A robot arm stands on a cabinet, and this part joins the two. Datum: centre of the cabinet frame, which is 345 mm long and 450 mm wide outside. Four posts have M8 threads in their tops at 152.5 mm fore and aft, 205 mm to each side, usable 30 mm deep; 40 mm rails join the posts, level with their tops. The two front posts have their outer corners rounded to 38 mm.

The arm's axis stands 12.5 mm forward and 55 mm to the right. Its foot is 190 mm across with an 18 mm rim, held by four M8 screws on a 170 mm circle at 45°. Two 8 mm dowels on a 158 mm circle, fore and aft, must stay in the cabinet's side when the arm comes off. A 12 mm cable drops through on the axis.

The arm can tip with 330 N m in any direction. Hands and sleeves pass over the top. 300 a year.

The arm must come off from above, so its screws need threads in the plate itself. That sets the thickness: an M8 × 30 through the 18 mm rim leaves 12 mm of thread. The same 12 mm sinks the post screws' heads by 8 mm and keeps 4 mm beneath them. I choose 7075 because the threads take the full load without inserts.

When the arm tips across a diagonal, one foot screw takes most of the pull, up to 330 / 0.170 = 1,940 N. If the arm tips sideways, the far posts hold 330 / 0.41 = 805 N. At the foot's edge, 165 mm away, that bends the plate to 133,000 / 8,280 = 16 MPa.

The plate is milled to 345 × 450 mm, flush with the frame's four sides, with 16 mm front corners. These overhang the rounded front posts by (38 - 16) × 0.414 = 9 mm. The dowel holes are reamed to 7.97 mm for a press fit. The 40 mm cable hole leaves 14 mm all round the cable and is chamfered on both faces, as are the outer edges. The plate is anodised.

CAD program (CadQuery, mm):

```python
"""Roof plate. x is forward, y to the left, and z = 0 the underside. The origin is the middle of the whole 870 mm frame, 262.5 mm behind the centre of the cabinet frame."""

import cadquery as cq

CLEAR = {2.5: 2.9, 3: 3.4, 4: 4.5, 5: 5.5, 6: 6.6, 8: 9}
EDGE_BREAK = 0.5
FRAME_L = 870
FRAME_W = 450
PROFILE = 40
CABINET_X = 90
ROOF_T = 12
POST_X, RAIL_Y, HALF = (FRAME_L - PROFILE) / 2, (FRAME_W - PROFILE) / 2, PROFILE / 2
MID_X = CABINET_X + HALF
ROOF_HOLE = 40  # for the arm's cable
ARM_X, ARM_Y = 275, -55
FOOT_CIRCLE = 170
FOOT_PINS = 158
SEAT_D, SEAT_DEPTH = 14, 8

# The blank and the cable hole, with their edges broken on both faces
roof = (
    cq.Workplane("XY", origin=(CABINET_X, -FRAME_W / 2, 0))
    .box(FRAME_L / 2 - CABINET_X, FRAME_W, ROOF_T, centered=False)
    .edges("|Z and <X").fillet(3)
    .edges("|Z and >X").fillet(16)
    .faces(">Z").workplane(origin=(ARM_X, ARM_Y, ROOF_T))
    .hole(ROOF_HOLE)
    .faces("|Z").edges().chamfer(EDGE_BREAK)
)

# Counterbored screw holes into the frame
roof = (
    roof.faces(">Z").workplane(origin=(0, 0, ROOF_T))
    .pushPoints([(x, y) for x in (MID_X, POST_X) for y in (-RAIL_Y, RAIL_Y)])
    .cboreHole(CLEAR[8], SEAT_D, SEAT_DEPTH)
    .faces(">Z").edges("%CIRCLE")
    .filter(lambda e: abs(e.radius() - SEAT_D / 2) < 1e-3)
    .chamfer(EDGE_BREAK)
)

# Tapped M8 holes and reamed pin holes under the arm's foot
result = (
    roof.faces(">Z").workplane(origin=(ARM_X, ARM_Y, ROOF_T))
    .polarArray(FOOT_CIRCLE / 2, 45, 360, 4)
    .hole(8)
    .faces(">Z").workplane(origin=(ARM_X, ARM_Y, ROOF_T))
    .pushPoints([(-FOOT_PINS / 2, 0), (FOOT_PINS / 2, 0)])
    .hole(7.97)
)
```
